A 2.35 kg battery rides in an open box on the back of a walking machine. This part closes the box and keeps the battery from rattling.

- The box's mouth is flat, 156 × 208 mm outside, with 5 mm corner radii. Measure everything from the middle of this mouth.
- Four M3 screws come up through the box's corners at ±70.5 / ±96.5 mm and stand 4 mm proud of the mouth.
- The battery, 134 × 172 mm, is centred and rises 12 mm above the mouth. A 4 mm foam pad lies on it and should be squeezed by about a quarter.
- The box may come from another print run, so small differences in outline mustn't look like a fault.
- It is opened now and then for service, outdoors in dry weather.
- Five a year.

Foam squeezed from 4 to 3 mm puts the ceiling 15 mm above the mouth. With a 3 mm wall the lid is 18 mm high.

At five a year it is printed, in ASA, which stands sunlight. It lies on its closed outer face, so the walls and corner pillars rise from the bed without support.

Each corner is a solid pillar, 14.5 mm square, with a 4 mm hole 8 mm deep for a heat-set M3 insert. The screws can then be undone repeatedly without wearing the plastic. The pillars stay 3.5 mm clear of the battery's ends.

A 0.7 mm chamfer round the rim turns the joint into a deliberate groove and hides a small mismatch with the box. The closed face has a 1 mm chamfer. Two shallow V-grooves run along each long side; they leave 1.7 mm of wall.

The part in CadQuery (millimetres):

```python
"""Battery lid. z counts from the outside of the box's floor: the mouth lies at z = 42, the lid's closed face at z = 60."""

import cadquery as cq

WALL = 3
BOX_W = 156
BOX_H = 208
BOX_DEEP = 60
BOX_SEAM = 42
BOX_RIBS = range(7, BOX_DEEP - 4, 5)


def grid(dx, dy, x=0, y=0):
    """Four points about (x, y)."""
    return [(x + i * dx, y + j * dy) for j in (-1, 1) for i in (-1, 1)]


BOX_PILLARS = grid(70.5, 96.5)


def box_shell(z0, z1, floor):
    """Half of the battery's case, with a pillar in each corner; floor: the z of its closed side."""
    shell = (
        cq.Workplane("XY", origin=(0, 0, z0))
        .rect(BOX_W, BOX_H)
        .extrude(z1 - z0)
        .edges("|Z")
        .fillet(5)
        .faces("<Z" if floor == z0 else ">Z")
        .edges()
        .chamfer(1)
    )

    inside = cq.Workplane("XY", origin=(0, 0, z0 + (WALL if floor == z0 else 0)))
    pillars = (
        inside.pushPoints(grid(BOX_W / 2, BOX_H / 2))
        .rect(29, 29)
        .extrude(z1 - z0 - WALL)
        .edges("|Z")
        .fillet(4)
    )
    pocket = (
        inside.rect(BOX_W - 2 * WALL, BOX_H - 2 * WALL)
        .extrude(z1 - z0 - WALL)
        .cut(pillars)
    )

    # V-grooves along both long sides
    grooves = (
        cq.Workplane("XZ")
        .pushPoints([(s * BOX_W / 2, z) for s in (-1, 1) for z in BOX_RIBS if z0 < z < z1])
        .polygon(4, 2 * 1.3)
        .extrude(BOX_H, both=True)
    )
    return shell.cut(pocket).cut(grooves)


lid = box_shell(BOX_SEAM, BOX_DEEP, BOX_DEEP)
lid = lid.newObject(lid.faces("<Z").val().outerWire().Edges()).chamfer(0.7)
holes = (
    cq.Workplane("XY", origin=(0, 0, BOX_SEAM))
    .pushPoints(BOX_PILLARS)
    .circle(4 / 2)
    .extrude(8)
)

result = lid.cut(holes)
```
